The arm of an angle-grinder chop stand turns in this piece, which stands on the iron base. Datum: the base's pad under the pivot; x forward, y back along the pivot axis, z up.

- Pin 9.9 mm, 59 mm long, at z = 40. The arm's hub between the bearings is 33.8 mm wide.
- Two caps, 8.5 mm high, close over the pin at y = ±24.1, each with M6 x 20 bolts at x = ±10.
- The pad has a guide along y, 21 mm wide and 2 mm deep, and M6 holes at x = -19 and 22. The piece must shift 8 mm each way and stay square.
- Heels on the arm stop at x = ±3, z = 20 to 24, the front one with 2.6 kN. They taper 2° both ways from y = 3.1.
- A 2.6 mm spring hook pulls up with 240 N at x = -40; the base ends at x = -27.
- 200 N presses down at x = 228.
- Abrasive dust; 20,000 a year.

Two bearings, a stop and a spring eye in one piece at this volume point to die-cast A380, with seats, gap and threads machined from above.

The stop is a 6 mm web between the cheeks, waisted to match the heels' taper so that they bear over their width. The 2.6 kN pushes it backwards, so a 3.5 mm buttress stands behind it, ending at z = 19, below the rear heel.

The cheeks are cored from below to walls of 3 to 4 mm. Round the cap bolts the top 13 mm stays solid and gives them 11.5 mm of thread.

The foot is 61 x 62 x 5 mm. With 200 N at x = 228 the rear screw holds about 200 × 198 / 49 = 0.8 kN, easy for M6. Slots 27 mm long allow the shift, and two tongues, 20.8 mm over their outsides and 34 mm long, keep the foot square in the guide.

A pointed tail carries the spring eye past the end of the base, so the hook hangs free.

CAD program (FreeCAD, mm):

```python
"""Bracket. With stock: the casting, before the gap and the pin's seats are milled."""

from math import copysign, cos, degrees, radians, tan

import FreeCAD as App
import Part
from FreeCAD import Vector

DRAFT = 2
LEAN = tan(radians(DRAFT))
CLEAR = {5: 5.3, 6: 6.6, 8: 9, 10: 10.5}
GUIDE_W = 21  # the guide in the base's pad, along y
PIVOT_Y = -43
PIVOT_H = 40
PIN_D = 10
FOOT_L, FOOT_W, FOOT_T = 61, 62, 5
TONGUE_L, TONGUE_T, TONGUE_H, TONGUE_PLAY = 34, 3, 1.6, 0.2  # two tongues in the base's guide keep the pivot square
CHEEK_L, CHEEK_GAP, CHEEK_DRAFT = 37.5, 34, 1.5
CHEEK_TOP = 13  # the metal over the hollow
BRACKET_SCREWS = (-19, 22)
CAP_BOLT = 10
CAP_Y = CHEEK_GAP / 2 + 7.1  # a socket passes between the bolts and the arm
WEB_T, WEB_DROP, WEB_DRAFT = 6, 16, 1  # the stop between the cheeks
BUTTRESS_L, BUTTRESS_T, BUTTRESS_H = 11, 3.5, 19  # behind it
EYE_TIP, EYE_X, EYE_L, EYE_W = -42.5, -34, 8.4, 5
ARM_T = 20
HUB_W = CHEEK_GAP - 0.2
ARM_Y = PIVOT_Y - HUB_W / 2 + ARM_T
Z = Vector(0, 0, 1)


def drafted(points, radius, height, draft):
    """Makes a prism on an anticlockwise polygon with round corners; its sides lean inwards."""
    shift = abs(height) * tan(radians(draft))
    points = [Vector(*point) for point in points]
    normals = [(q - p).cross(Z).normalize() for p, q in zip(points, points[1:] + points[:1])]
    corners, ribs = [], []
    for i, point in enumerate(points):
        before, after = normals[i - 1], normals[i]
        axis = before.cross(after)
        r = copysign(radius, axis.z)  # negative in a hollow corner
        centre = point - (before + after) * (r / (1 + before.dot(after)))
        start, end = [
            (centre + n * r, centre + n * (r - shift) + Z * height) for n in (before, after)
        ]
        ribs.append((start, end))
        corners.append(Part.makeLine(*start).revolve(centre, axis, degrees(before.getAngle(after))))

    sides = []
    for i, corner in enumerate(corners):
        a, a_top = ribs[i][1]
        b, b_top = ribs[(i + 1) % len(ribs)][0]
        sides += [corner, Part.Face(Part.makePolygon([a, b, b_top, a_top, a]))]
    ends = []
    for z in (0, height):
        rim = [e for side in sides for e in side.Edges if all(abs(v.Z - z) < 1e-6 for v in e.Vertexes)]
        ends.append(Part.Face(Part.Wire(rim)))
    return Part.makeSolid(Part.makeShell(sides + ends))


def rounded(points, length, width, radius, height, draft):
    """Makes a drafted block with round corners at each of the points."""
    x, y = length / 2, width / 2
    block = drafted([(-x, -y), (x, -y), (x, y), (-x, y)], radius, height, draft)
    return [block.translated(Vector(*point)) for point in points]


def slot(length, width, height, draft):
    """Makes a drafted slot along y."""
    r, y = width / 2, (length - width) / 2
    r_top = r - height * tan(radians(draft))
    section = [(-r, -y, 0), (r, -y, 0), (r_top, -y, height), (-r_top, -y, height), (-r, -y, 0)]
    middle = Part.Face(Part.makePolygon([Vector(*p) for p in section])).extrude(Vector(0, 2 * y, 0))
    end = Part.makeCone(r, r_top, height, Vector(0, y, 0), Z, 180)
    return middle.fuse([end, end.rotated(Vector(), Z, 180)])


def rectangle(x_min, x_max, width, z):
    """Draws a rectangle across the x axis."""
    y = width / 2
    corners = [(x_min, -y), (x_max, -y), (x_max, y), (x_min, y), (x_min, -y)]
    return Part.makePolygon([Vector(*corner, z) for corner in corners])


CAP_BOLTS = [(i * CAP_BOLT, j * CAP_Y) for i in (-1, 1) for j in (-1, 1)]
stock = 0

inner = CHEEK_GAP / 2 - 0.2 - PIVOT_H * tan(radians(CHEEK_DRAFT))
cheeks = [(0, j * (FOOT_W / 2 + inner) / 2) for j in (-1, 1)]
parting = ARM_Y - PIVOT_Y

bracket = Part.makeBox(2 * FOOT_L, 2 * FOOT_W, FOOT_T, Vector(-FOOT_L, -FOOT_W, 0))
bracket = bracket.fuse(rounded(cheeks, CHEEK_L, FOOT_W / 2 - inner + 0.4, 2.5, PIVOT_H, CHEEK_DRAFT))

# waisted to the heels' draft, so that they bear over their width
web_top, web_h = PIVOT_H - WEB_DROP, PIVOT_H - WEB_DROP - 1
flank = [(WEB_T / 2 + abs(y - parting) * LEAN, y) for y in (-CHEEK_GAP / 2 - 1, parting, CHEEK_GAP / 2 + 1)]
outline = [*flank, (-1, CHEEK_GAP / 2 + 1), (-1, -CHEEK_GAP / 2 - 1)]
spread = web_h * tan(radians(WEB_DRAFT)) / cos(radians(DRAFT))
half_web = Part.Face(
    Part.makePolygon([Vector(x, y, web_top) for x, y in outline + outline[:1]])
).extrude(Vector(spread, 0, -web_h))
web = half_web.fuse(half_web.mirror(Vector(), Vector(1, 0, 0))).removeSplitter()
bracket = bracket.fuse(web).removeSplitter()

# the roots of all that stands on the plate
root_box = App.BoundBox(-40, -40, FOOT_T - 0.01, 40, 40, FOOT_T + 0.01)
bracket = bracket.makeFillet(1.8, [e for e in bracket.Edges if root_box.isInside(e.BoundBox)])

plan = [
    (FOOT_L / 2, -FOOT_W / 2),
    (FOOT_L / 2, FOOT_W / 2),
    (-FOOT_L / 2, FOOT_W / 2),
    (-FOOT_L / 2, 11),
    (EYE_TIP - 2, 0),
    (-FOOT_L / 2, -11),
    (-FOOT_L / 2, -FOOT_W / 2),
]
bracket = bracket.common(drafted(plan, 4, PIVOT_H, CHEEK_DRAFT))

buttress_top = WEB_T / 2 + 1
buttress = Part.makeLoft(
    [
        rectangle(-BUTTRESS_L, 0, BUTTRESS_T, FOOT_T - 1),
        rectangle(-buttress_top, 0, BUTTRESS_T - 1, BUTTRESS_H),
    ],
    True,
    True,
)
bracket = bracket.fuse(buttress)

tongues = [(i * (GUIDE_W - TONGUE_PLAY - TONGUE_T) / 2, 0) for i in (-1, 1)]
bracket = bracket.fuse(rounded(tongues, TONGUE_T, TONGUE_L, 1, -TONGUE_H, DRAFT)).removeSplitter()

for length, width, height in ((CHEEK_L - 6, 8.4, PIVOT_H - CHEEK_TOP), (9, 8, PIVOT_H - 8)):
    for hollow in rounded(cheeks, length, width, 2.5, height, DRAFT):
        rim = [e for e in hollow.Edges if e.BoundBox.ZMin > height - 0.01]
        bracket = bracket.cut(hollow.makeFillet(1, rim))

screw_slot = slot(27, CLEAR[6], FOOT_T, -3)
eye = slot(EYE_L, EYE_W, FOOT_T, -3).rotated(Vector(), Z, 90)
bracket = bracket.cut([screw_slot.translated(Vector(x, 0, 0)) for x in BRACKET_SCREWS])
bracket = bracket.cut(eye.translated(Vector(EYE_X, 0, 0)))

bracket = bracket.cut(
    Part.makeCylinder(PIN_D / 2 - stock, FOOT_W, Vector(0, -FOOT_W / 2, PIVOT_H), Vector(0, 1, 0))
)
if not stock:
    bracket = bracket.cut(
        Part.makeBox(FOOT_L, CHEEK_GAP, 2 * WEB_DROP, Vector(-FOOT_L / 2, -CHEEK_GAP / 2, PIVOT_H - WEB_DROP))
    )
    depth = CHEEK_TOP + 2
    bracket = bracket.cut([Part.makeCylinder(3, depth, Vector(x, y, PIVOT_H - depth)) for x, y in CAP_BOLTS])

result = bracket.removeSplitter()
Part.show(result)
```
